In a small thruster that runs full of water, one disc joins the shaft, the ring of magnets and the propeller. Datum: z along the shaft; all heights from the back of the motor's 3 mm mounting flange, toward the propeller.
- Shaft: stainless steel 316; knurled end, 4.08 mm, pressed in, reaching z 28.9.
- Magnet sleeve: 26 mm bore, 28 mm outside, ending at z 26; bonded on.
- Bearing flange: 9.5 mm across, face at z 22.75; it takes the thrust ahead, about 22 N. Leave 0.1 mm of end play.
- Propeller: cup of 28.2 mm bore over the disc, its 2 mm floor at z 29, held by two stainless steel M3 × 6 screws at radius 8, at 0 and 180°.
- Air must escape from the motor and water pass through; the propeller has 3 mm holes at radius 8, at 60, 120, 240 and 300°.
- 5,000 rpm, 0.3 N m peak; fresh and sea water.
- 6,000 a year.

Runout matters most at 5,000 rpm, so I turn the hub. The reamed 4 mm bore, the spigot for the magnets and the thrust face are cut in one chucking and so stay true to each other.

6061-T6 is light and takes hard anodising, which guards it in sea water and gives the bearing a hard face to run on. In the bore the shaft's knurl cuts through it, and bare aluminium would corrode there against the stainless steel. So the shaft must be pressed in with retaining compound, which keeps the water out of the joint. The bearing's face is a 9 mm boss at z 22.85, 0.1 mm off the bearing flange. Its ring of 51 mm² carries 22 N at 0.4 MPa.

The spigot is 25.96 mm across, which leaves 0.02 mm all round for adhesive. Behind it a 28 mm disc, 3 mm thick, stops the sleeve at z 26 and centres the propeller's cup.

At the screws the metal is 5 mm deep, so the threads can go right through. The stainless screws rub the anodising off these wet threads, so they must go in with insulating paste; a nylon patch keeps them from working loose. Peak torque loads each screw with 0.3 / 0.016 = 19 N. Four 3 mm holes line up with the propeller's.

The part in OpenSCAD (millimetres):

```openscad
// Rotor hub.

$fn = 96;

TUBE_END = 22;
SHAFT_D = 4;
BUSH_FLANGE = 0.75;
END_PLAY = 0.1;
ROTOR_R = 14;
SLEEVE_BORE = 26;
ROTOR_SPIGOT = 24;
ROTOR_DISC = 26;
ROTOR_BACK = 29;
PROP_SCREW_R = 8;
PROP_SCREW_D = 3;
// holes through rotor hub and propeller, which let the air out and the water through
FLUSH_D = 3;
FLUSH_ANGLES = [60, 120, 240, 300];
eps = 0.01;

ROTOR_THRUST = TUBE_END + BUSH_FLANGE + END_PLAY;
ROTOR_SEAT = SLEEVE_BORE / 2 - 0.02;
ROTOR_OUTSIDE = [
    [4.5, ROTOR_THRUST],
    [4.5, ROTOR_SPIGOT],
    [ROTOR_SEAT - 0.3, ROTOR_SPIGOT],
    [ROTOR_SEAT, ROTOR_SPIGOT + 0.3],
    [ROTOR_SEAT, ROTOR_DISC],
    [ROTOR_R, ROTOR_DISC],
    [ROTOR_R, ROTOR_BACK - 0.4],
    [ROTOR_R - 0.4, ROTOR_BACK]
];

// A solid about z from the corners [r, z] of its half section.
module turned(profile) {
    rotate_extrude() polygon(profile);
}

// Holes through the disc, at the given angles on the screw circle.
module holes(d, angles) {
    for (angle = angles)
        rotate([0, 0, angle])
            translate([PROP_SCREW_R, 0, ROTOR_THRUST - eps])
                cylinder(d = d, h = ROTOR_BACK - ROTOR_THRUST + 2 * eps);
}

difference() {
    turned(concat([[SHAFT_D / 2, ROTOR_THRUST]], ROTOR_OUTSIDE, [[SHAFT_D / 2, ROTOR_BACK]]));
    holes(PROP_SCREW_D, [0, 180]);
    holes(FLUSH_D, FLUSH_ANGLES);
}
```
